This roof closes the middle and tail of a 60 g toy quadcopter that falls 1.5 m onto wood; from the rotors' middle (x, y; nose toward −y) and the floor (z), in mm, it meets a hull 26.4 wide whose rim runs through (y, z) −17.5, 12.4; −2, 17.5; 6, 19.8; 26.7, 20.8, where the hull ends, and two posts with outer faces at x ±11.9 and 1.1 pilot holes along x at y 2, z 20.3. It must hold down and hide the free edges of a nose hood, 24.2 wide at z 7.8 with sides leaning in 3°, which run through −17, 13.7; −10.4, 18; −1.6, 22, its crown ending at y 1.2, z 28.2. Blades sweep 55 mm circles about x, y ±35.4 from z 26.4 up, an aerial lies inside up to z 26.7, fingers must reach a plug at z 15.5 behind the hull, and 50,000 are needed a year.

The roof must fix itself and the hood together. I make it as one injection-moulded ABS shell with walls mostly 1 mm thick.

A band crosses the hood's rear end, and two stepped cheeks run forward from it. Their upper edges stand 1.5 mm above the hood's free edges and hide them. The band's front wall lies 0.1 mm over the hood's crown, so the hood cannot lift.

The pilot holes lie sideways, so an ear on each side carries a screw. A 3 mm counterbore, 1.2 mm deep, sinks the head and leaves about 1.5 mm of plastic under it. These two holes need a slide each; everything else pulls vertically.

Behind the band the crown falls from z 27.9 at y 12 to 24.7 at y 33, which takes the tail under the blades. A hump on top gives the aerial its height. The lower edge follows the hull's rim and runs on at about z 21 behind the hull, some 5 mm above the plug. The groove, knuckles and ridges are styling.

CAD program (build123d, mm):

```python
"""Canopy."""

import functools
import math
from build123d import *

WALL = 1
DRAFT = 1.5
SHUT_OFF_LEAN = 3.5  # of an open end, where the mould's halves shut on each other
PLAY = 0.1  # between mouldings that lie in one another
SCREW_HEAD_D = 2.7
CLEAR_D = 1.7
TUB_HALF = 13.2
LIP_Z1 = 9.8
RIM = ((-20.5, LIP_Z1), (-17.5, 12.4), (-2, 17.5), (6, 19.8), (38, 21.4))  # seam between tub and canopy, (y, z)
EAR_SCREW_Y, EAR_SCREW_Z = 2, 20.3
HOOD_PLAN = ((-29.2, 26, 8.8), (12.1, 3.6, 0))
HOOD_SPINE = ((-30.5, 9.6), (-28.3, 13.8), (-24, 18.6), (-17.8, 22.6), (-11, 25.7), (-2, 28.1), (5, 28.3))
HOOD_CROWN_R, HOOD_LEAN, HOOD_EDGE_R = 21, 3, 1.6
CHEEK = ((-20.2, 11.4), (-17, 15.2), (-10.4, 19.5), (-1.5, 23.6), (2, 24.6))  # upper edge of the canopy's cheeks
CHEEK_STEP_H, CHEEK_STEP_W, CHEEK_STEP_Y = 2.2, 0.6, -16
BAND_Y0, BAND_Y1, BAND_HALF, BAND_TOP_Z = -1.6, 4.8, 13.3, 29.7
BAND_FOOT_Z, BAND_SPREAD = 15, 0.7  # the band's faces lean; at its foot they stand this much further out
HUMP_PLAN = ((2.2, 0, 0), (13.2, 2.2, 0), (11.6, 25.2, 0))
HUMP_SPINE = ((1, 30.3), (12, 29.5), (26, 27.5))
HUMP_LEAN, HUMP_CROWN_R = 16, 26
GROOVE = ((3.5, 4), (2.3, 24))  # down the hump's middle: (half width, y)
GROOVE_DEPTH = 0.3
TAIL_PLAN = ((0, 0, 0), (11.6, 0, 0), (11.6, 23, 30), (7.6, 36.3, 5.5))
TAIL_SPINE = ((-2, 28), (12, 27.9), (23, 26.6), (33, 24.7), (38, 23.4))
TAIL_LEAN, TAIL_CROWN_R, TAIL_EDGE_R = 12, 24, 1.5
SKIRT_PLAN = ((0, 0, 0), (13.1, 0, 0), (13.1, 15, 20), (12.1, 28, 3))
SKIRT_TOP_Z, SKIRT_BEVEL = 23.4, 1.2
EAR_OUT, EAR_SEAT_X, EAR_Y0, EAR_Y1, EAR_TOP_Z, EAR_LOBE_R = 14.5, 13.5, -1.9, 5.6, 23.2, 2.4
KNUCKLE_IN, KNUCKLE_OUT, KNUCKLE_W, KNUCKLE_PITCH, KNUCKLE_Y, KNUCKLE_TOP_Z = 10.2, 13.4, 1.3, 2.35, 1.3, 26.9
BAND_RIDGE = ((5.6, 0.15, 28.9), (8, 0.6, 28.6), (10.6, 1, 27.5))  # runs inward from the middle knuckle: (x, half width, top z)


def left_and_right(bodies):
    return [*bodies, *(body.mirror(Plane.YZ) for body in bodies)]


def plan(rows, inset=0.0):
    """A symmetric outline seen from above, with an arched or a straight front."""
    (front, arch, corner), *side = rows
    half = side[0][0]
    shoulder = front + arch - math.sqrt(arch**2 - half**2) if arch else front
    right = [(half, shoulder, corner), *(p for p in side if p[0] != half or p[2] or p is side[-1])]
    with BuildSketch() as outline:
        with BuildLine():
            Polyline(*[(x, y) for x, y, _ in right], *[(-x, y) for x, y, _ in right[::-1]])
            ThreePointArc((-half, shoulder), (0, front), (half, shoulder)) if arch else Line((-half, front), (half, front))
        make_face()
        for x, y, radius in right:
            if radius:
                fillet([v for v in outline.vertices() if math.hypot(abs(v.X) - x, v.Y - y) < 0.01], radius)
        if inset:
            offset(amount=-inset, kind=Kind.INTERSECTION)
    return outline.sketch


def tapered(sketch, z0, z1, lean=DRAFT):
    """The sketch at z0, drawn to z1 and narrowing on its way."""
    with BuildPart() as body:
        extrude(sketch.face().moved(Location((0, 0, z0))), amount=z1 - z0, dir=(0, 0, 1))
        if lean:
            draft(body.faces().sort_by(Axis.Z)[1:-1], Plane((0, 0, z0), z_dir=(0, 0, z1 - z0)), lean)
    return body.part


def below(line, lift=0.0, smooth=False, reach=60):
    """All that lies under a (y, z) line, across the whole fuselage; the line runs on level from its ends."""
    points = [(y, z + lift) for y, z in line]
    with BuildPart() as body:
        with BuildSketch(Plane.YZ):
            with BuildLine():
                Spline(*points) if smooth else Polyline(*points)
                Polyline(points[-1], (reach, points[-1][1]), (reach, -20), (-reach, -20), (-reach, points[0][1]), points[0])
            make_face()
        extrude(amount=reach, both=True)
    return body.part


def ruled(sections):
    """A bar through polygons of (x, y, z)."""
    return Solid.make_loft([Wire.make_polygon(points) for points in sections], ruled=True)


def crown(spine, radius, inset=0.0, half=15):
    """All that lies under an arch which is carried along a spine."""
    path = Edge.make_spline([Vector(0, y, z) for y, z in spine])
    radius -= 1.3 * inset
    drop = radius - math.sqrt(radius**2 - half**2)
    sections = []
    for step in range(11):
        way = path.tangent_at(step / 10)
        top = path.position_at(step / 10) + Vector(0, way.Z, -way.Y) * inset
        left, right = top + Vector(-half, 0, -drop), top + Vector(half, 0, -drop)
        corners = [right, Vector(half, top.Y, -5), Vector(-half, top.Y, -5), left]
        sections.append(Wire([Edge.make_three_point_arc(left, top, right), *(Edge.make_line(a, b) for a, b in zip(corners, corners[1:]))]))
    return Solid.make_loft(sections)


@functools.cache
def dome(rows, z0, lean, spine, radius, edge, inset=0.0):
    """Leaning sides under a crown, with a rounded edge between them. With inset: the room inside."""
    with BuildPart() as body:
        add(tapered(plan(rows, inset), z0, max(z for _, z in spine) + 0.5, lean))
        add(crown(spine, radius, inset), mode=Mode.INTERSECT)
        if edge - inset > 0.25:
            top = body.faces().filter_by(GeomType.BSPLINE).sort_by(SortBy.AREA)[-1]
            square = lambda e: e.bounding_box().size.Y < 2 and e.bounding_box().size.X > 18
            fillet([e for e in top.edges() if not square(e)], edge - inset)
    return body.part


def hood_body(inset=0.0):
    return dome(HOOD_PLAN, LIP_Z1 - 2, HOOD_LEAN, HOOD_SPINE, HOOD_CROWN_R, HOOD_EDGE_R, inset)


def cheek_body(inset=0.0):
    """Two stepped cheeks that run forward from the band beside the hood."""
    half, z0 = HOOD_PLAN[1][0] + PLAY + WALL, LIP_Z1 - 2
    with BuildPart() as cheeks:
        for wider, lift, front in ((0, 0, CHEEK[0][0]), (CHEEK_STEP_W, -CHEEK_STEP_H, CHEEK_STEP_Y)):
            rows = ((front - 0.3, 0, 0), (half + wider, front, 0), (half + wider, BAND_Y0 + 2.5, 0))
            add(tapered(plan(rows, inset), z0, 30, HOOD_LEAN) & below(CHEEK, lift - inset, smooth=True))
    return cheeks.part


def band_body(inset=0.0):
    rows = ((BAND_Y0 - BAND_SPREAD, 0, 0), (BAND_HALF, BAND_Y0 - BAND_SPREAD, 0), (BAND_HALF, BAND_Y1 + BAND_SPREAD, 0))
    spine = ((BAND_Y0 - 2, BAND_TOP_Z - 0.7), (EAR_SCREW_Y, BAND_TOP_Z), (BAND_Y1 + 2, BAND_TOP_Z - 0.1))
    return dome(rows, BAND_FOOT_Z, SHUT_OFF_LEAN, spine, HOOD_CROWN_R + 1.3, HOOD_EDGE_R + 1, inset)


def skirt_body(inset=0.0):
    with BuildPart() as skirt:
        add(tapered(plan(SKIRT_PLAN, inset), 16, SKIRT_TOP_Z - inset, 1))
        chamfer(skirt.faces().sort_by(Axis.Z)[-1].edges(), SKIRT_BEVEL - inset / 2)
    return skirt.part


def tail_bodies(inset=0.0):
    return [dome(HUMP_PLAN, 18, HUMP_LEAN, HUMP_SPINE, HUMP_CROWN_R, 0.8, inset * 1.15),
            dome(TAIL_PLAN, 18, TAIL_LEAN, TAIL_SPINE, TAIL_CROWN_R, TAIL_EDGE_R, inset), skirt_body(inset), band_body(inset)]


def ear_plane(side, x):
    """On the axis of a canopy screw, facing outward."""
    return Plane((side * x, EAR_SCREW_Y, EAR_SCREW_Z), x_dir=(0, 1, 0), z_dir=(side, 0, 0))


@functools.cache
def make_canopy():
    with BuildPart() as canopy:
        add(tail_bodies())
        (front, y0), (back, y1) = GROOVE
        groove = ruled([[(-w - k, y, z), (w + k, y, z), (v + k, yy, z), (-v - k, yy, z)] for w, y, v, yy in [(front, BAND_Y1 + 0.2, back, y1)] for z, k in ((27, -0.3), (32, 0.7))])
        add(groove - crown(HUMP_SPINE, HUMP_CROWN_R, GROOVE_DEPTH), mode=Mode.SUBTRACT)
        add(cheek_body())
        # ears and knuckles on the band's shoulders
        with BuildSketch(mode=Mode.PRIVATE) as ears:
            with Locations((0, (EAR_Y0 + EAR_Y1) / 2)):
                RectangleRounded(2 * EAR_OUT, EAR_Y1 - EAR_Y0, 0.7)
        add(tapered(ears.sketch, 16, EAR_TOP_Z, 1))
        for side in (1, -1):
            for k in (-1, 0, 1):
                with BuildSketch(mode=Mode.PRIVATE) as knuckle:
                    with Locations((side * (KNUCKLE_IN + KNUCKLE_OUT) / 2, KNUCKLE_Y + k * KNUCKLE_PITCH)):
                        RectangleRounded(KNUCKLE_OUT - KNUCKLE_IN, KNUCKLE_W, 0.3)
                add(tapered(knuckle.sketch, EAR_TOP_Z - 0.5, KNUCKLE_TOP_Z, 1))
        add(left_and_right([ruled([[(x, KNUCKLE_Y + side * w, z) for side, w, z in ((-1, half + 0.2, top - 1.2), (1, half + 0.2, top - 1.2), (1, half / 2, top), (-1, half / 2, top))]
                                   for x, half, top in BAND_RIDGE])]))
        add(tail_bodies(WALL), mode=Mode.SUBTRACT)
        add(hood_body(-PLAY), mode=Mode.SUBTRACT)
        add(below(RIM), mode=Mode.SUBTRACT)
        # a lobe with a sunk screw hole on each ear
        for side in (1, -1):
            with BuildSketch(ear_plane(side, TUB_HALF)):
                Circle(EAR_LOBE_R)
            extrude(amount=EAR_OUT + 0.2 - TUB_HALF)
            with Locations(ear_plane(side, EAR_OUT + 0.2)):
                CounterBoreHole(CLEAR_D / 2, SCREW_HEAD_D / 2 + 0.15, EAR_OUT + 0.2 - EAR_SEAT_X, 4)
    return canopy.part


result = make_canopy()
```
